- The closed outer cover of a hub motor wheel. It turns with the wheel, carries one bearing and is the face that people see.
- Datum: the end face of the steel rotor ring, outward positive.
- Ring: bore 70, six M3 threads on a 77 mm circle. Inside it, a part begins at -5.5. Nearer the axis, the fixed stator reaches -2.2, between 32.4 and 63 mm across. The tyre's opening round the cover is 88.2 across and 3 deep.
- Bearing: 28 mm outside, from -4 to 4, floating lengthwise, 136 N in normal running. A wave washer and shim behind it take 1.6 mm; an O-ring 27.5 x 1 stops it from creeping.
- Encoder: a fixed board 22 mm across, with its outer face at 9.7; the socket on it reaches 11.25. A 10 mm magnet bush, 3.1 long, faces it on the axis with its near end at 12.3.
- A ring label 33 mm across goes on the outside.
- IP54, knocks from furniture; 20,000 a year.

A thin, ribbed shell in this number suits die-cast A380. The fits are turned: the 69.95 mm spigot, the 28.01 mm bearing seat and the 10 mm magnet pocket, all in one chucking so that the bearing runs true to the ring.

The dome is 12 mm high above a 3 mm flange, with a 2.5 mm wall and a 5 mm edge radius. Six ribs tie the bearing boss to the wall, between the screws, and taper for the die.

The bush's pocket ends at 15.4 mm, but the dome's face lies at 15 mm. The label's raised seat, 34 mm across and 2 mm high, covers the pocket and leaves 1.6 mm of metal.

A groove in the spigot squeezes a 1.5 mm O-ring to 1.15 mm. The screws stand outside it, so their holes can't leak inward. A 0.8 mm chamfer helps the seat find the bearing.

The part in build123d (millimetres):

```python
"""Dome cover."""

import math
from build123d import *

LEAD_IN = 0.4  # chamfer on the rim, spigot and magnet pocket
CAST_R, CAST_SMALL_R = 1.5, 0.8  # corners of the die castings
TYRE_W = 64
FLANGE_D, FLANGE_T = 88, 3
SCREWS, SCREW_CIRCLE, SCREW_ANGLE = 6, 77, 30
SCREW_HOLE, SCREW_SINK = 3.4, 5.8
DOME_FOOT_D, DOME_TOP_D, DOME_H, DOME_EDGE_R = 67, 61, 12, 5
BADGE_D, BADGE_H = 34, 2  # raised seat of the label
WALL = 2.5
SPIGOT_L, SPIGOT_WALL, SPIGOT_PLAY = 5, 2.7, 0.05
GLAND_AT = 1
GLAND_W = 2
GLAND_DEPTH = 1.15
RIBS, RIB_T, RIB_DRAFT, RIB_R = 6, 2.4, 3, 0.6
DOME_RIB_H = 9
DOME_BOSS_D, DOME_BOSS_END = 32, -3.5  # bearing boss under the dome
DOME_LEAD_IN = 0.8  # finds the bearing even if the magnets have pulled the ring aside
CHAMBER_D, CHAMBER_ROOF, PAD_D = 24.6, 14.2, 13  # room for the encoder
RING_L = TYRE_W - 2 * FLANGE_T
RING_BORE = 70
SHEETS = 60
SHEET_T = 0.5
CORE_L = SHEETS * SHEET_T  # length of the motor's fixed core, within 0.3
CORE_END = 8  # the core's far face; from here to DOME_BEARING_END, places run from the tyre's middle, with outward negative
CORE_START = CORE_END - CORE_L
DOME_BEARING = dict(bore=12, outside=28, width=8, inner_ring=17.1)  # 6001-2RS
FIT = 0.01  # slide on the bearing's outer ring
CREEP_GROOVE_D = 29.5
CREEP_GROOVE_W = 1.3
WAVE_H = 1.4
SHIM_T = 0.2
SEAT_START = CORE_START - 3  # the bearing's inward end, 3 from the core
DOME_BEARING_END = SEAT_START - DOME_BEARING["width"]
WAVE_SEAT = SHIM_T + WAVE_H - DOME_BEARING_END - RING_L / 2  # in the dome cover, from its flange
BUSH_D = 10
POCKET_FLOOR, POCKET_DEPTH = 15.4, 2.8


def outline(*corners):
    """A flat face through corners (x, y), or (x, y, radius) where they are rounded."""
    with BuildSketch() as face:
        with BuildLine():
            Polyline(*[corner[:2] for corner in corners], close=True)
        make_face()
        for x, y, radius in (corner for corner in corners if len(corner) == 3):
            fillet(face.vertices().sort_by_distance((x, y, 0))[0], radius)
    return face.sketch


def section(*corners):
    """Half of a round piece's section, through corners (radius, z)."""
    return Plane.XZ * outline(*corners)


def drafted(depth, degrees):
    return depth * math.tan(math.radians(degrees))


def spigot(bore):
    """A cover's rim, flange face and O-ring spigot, from the outer edge inward."""
    r, floor = (bore - SPIGOT_PLAY) / 2, bore / 2 - GLAND_DEPTH
    return [(FLANGE_D / 2 - LEAD_IN, FLANGE_T), (FLANGE_D / 2, FLANGE_T - LEAD_IN), (FLANGE_D / 2, 0), (r, 0),
            (r, -GLAND_AT), (floor, -GLAND_AT), (floor, -GLAND_AT - GLAND_W), (r, -GLAND_AT - GLAND_W),
            (r, LEAD_IN - SPIGOT_L), (r - LEAD_IN, -SPIGOT_L), (bore / 2 - SPIGOT_WALL, -SPIGOT_L)]


def ribs(inner, outer, roof, height):
    """Drafted ribs that hang from a cover's roof, between its screws."""
    tip = RIB_T / 2 - drafted(height, RIB_DRAFT)
    with BuildPart() as rib:
        extrude(Plane.YZ.offset(inner) * outline((-RIB_T / 2, roof), (-tip, roof - height, RIB_R), (tip, roof - height, RIB_R), (RIB_T / 2, roof)), outer - inner, dir=(1, 0, 0))
    with BuildPart() as star:
        with PolarLocations(0, RIBS, SCREW_ANGLE + 180 / SCREWS):
            add(rib.part)
    return star.part


top, seat, lip = FLANGE_T + DOME_H, (DOME_BEARING["outside"] + FIT) / 2, RING_BORE / 2 - SPIGOT_WALL
roof, pad = top - WALL, POCKET_FLOOR - POCKET_DEPTH
skin = [(0, top + BADGE_H), (BADGE_D / 2 - drafted(BADGE_H, 5), top + BADGE_H), (BADGE_D / 2, top, CAST_SMALL_R),
        (DOME_TOP_D / 2, top, DOME_EDGE_R), (DOME_FOOT_D / 2, FLANGE_T, CAST_R)]
hollow = [(lip - drafted(SPIGOT_L - 2, 5), -2, WALL), (DOME_FOOT_D / 2 - WALL, FLANGE_T - 1, WALL), (DOME_TOP_D / 2 - WALL + 0.4, roof, DOME_EDGE_R - WALL),
          (DOME_BOSS_D / 2 + drafted(roof - DOME_BOSS_END, 2), roof, CAST_R), (DOME_BOSS_D / 2, DOME_BOSS_END)]
groove = [(seat, 0), (CREEP_GROOVE_D / 2, 0), (CREEP_GROOVE_D / 2, CREEP_GROOVE_W), (seat, CREEP_GROOVE_W)]
bores = [(seat + DOME_LEAD_IN, DOME_BOSS_END), (seat, DOME_BOSS_END + DOME_LEAD_IN), *groove, (seat, WAVE_SEAT), (CHAMBER_D / 2, WAVE_SEAT),
         (CHAMBER_D / 2 - drafted(CHAMBER_ROOF - WAVE_SEAT, 3), CHAMBER_ROOF, CAST_R), (PAD_D / 2 + drafted(CHAMBER_ROOF - pad, 10), CHAMBER_ROOF, CAST_SMALL_R), (PAD_D / 2, pad),
         (BUSH_D / 2 + LEAD_IN, pad), (BUSH_D / 2, pad + LEAD_IN), (BUSH_D / 2, POCKET_FLOOR), (0, POCKET_FLOOR)]
with BuildPart() as cover:
    add(ribs(DOME_BOSS_D / 2 - 1, FLANGE_D / 2, roof + 1, DOME_RIB_H + 1))
    revolve(section((0, 0), (DOME_FOOT_D / 2 - 1, 0), (DOME_TOP_D / 2 - 1, top - 1, DOME_EDGE_R), (0, top - 1)), Axis.Z, mode=Mode.INTERSECT)
    revolve(section(*skin, *spigot(RING_BORE), *hollow, *bores), Axis.Z)
    fillet(cover.edges(Select.NEW), RIB_R)
    with Locations((0, 0, FLANGE_T)):
        with PolarLocations(SCREW_CIRCLE / 2, SCREWS, SCREW_ANGLE):
            CounterSinkHole(SCREW_HOLE / 2, SCREW_SINK / 2, FLANGE_T, 90)

result = cover.part
```
